- One of a pair that joins the top of a lifting fork to a tractor's top link.
- Datum: axis of the link's pin, 25.4 mm in diameter. The pair stands 60 mm apart, inside to inside.
- The fork's top rail has its rear face 60 mm ahead of the axis and reaches from 25 mm below it to 25 mm above.
- Under the rail stands a post, 60 mm wide, from 70 to 130 mm ahead.
- The link's eye has a radius of 35 mm and swings between the ears.
- A 16 × 40 mm keeper is welded to one ear's outside, from 14 to 30 mm above the axis.
- Load: 6 kN per ear, pulling back, from 28° above horizontal to 58° below.
- Outdoors, ten a year.

The pull turns through almost 90°, so the ear needs support both behind and below. It is a flat plate of 12 mm S355, laser-cut, that butts against the rail's rear face, hooks under the rail and runs down the post's flank to 110 mm below the pin. The post is as wide as the yoke, so its flanks set the 60 mm spacing without a jig.

Around the 25.9 mm hole, 29 mm of plate remains toward the rear. The pin presses with 6000 / (25.4 × 12) = 20 MPa. When the pull is steepest, about 5.1 kN acts 60 mm behind the rail, and the 110 mm high root bends at about 13 MPa. So stress is no concern.

The top edge stands 52 mm above the axis, which leaves a flat seat for the keeper and its weld. Outer corners around the pin are rounded at 22 to 28 mm, those at the foot at 10 and 3 mm, and the piece is tumbled.

The model, in CadQuery:

```python
"""Fork ear, drawn lying flat: from the pin's axis, x points ahead and y up."""

import cadquery as cq

PLATE_T = 12
LINK_HOLE = 25.9
FORK_TOP = 935
HEEL_T = 10
POST_DEEP = 70
POST_WIDE = 50
FORK_X = -HEEL_T - POST_DEEP / 2
FORK_PIN = (-140, 910)


def plate(corners, thickness):
    """A plate through corners (x, y), rounded where a radius follows: (x, y, r)."""
    body = cq.Workplane("XY").polyline([c[:2] for c in corners]).close().extrude(thickness)
    for x, y, radius in (c for c in corners if len(c) == 3):
        body = body.edges(cq.selectors.NearestToPointSelector((x, y, thickness / 2))).fillet(radius)
    return body


def make_fork_ear():
    back, under = FORK_X - POST_DEEP / 2 - FORK_PIN[0], FORK_TOP - POST_WIDE - FORK_PIN[1]
    ear = plate(
        [
            (back + 50, under),
            (back, under),
            (back, 52, 22),
            (-42, 52, 28),
            (-42, -50, 28),
            (back - 12, -58, 25),
            (back + 10, -110, 10),
            (back + 50, -110, 3),
        ],
        PLATE_T,
    )
    return ear.faces(">Z").workplane(origin=(0, 0, 0)).hole(LINK_HOLE)


result = make_fork_ear()
```
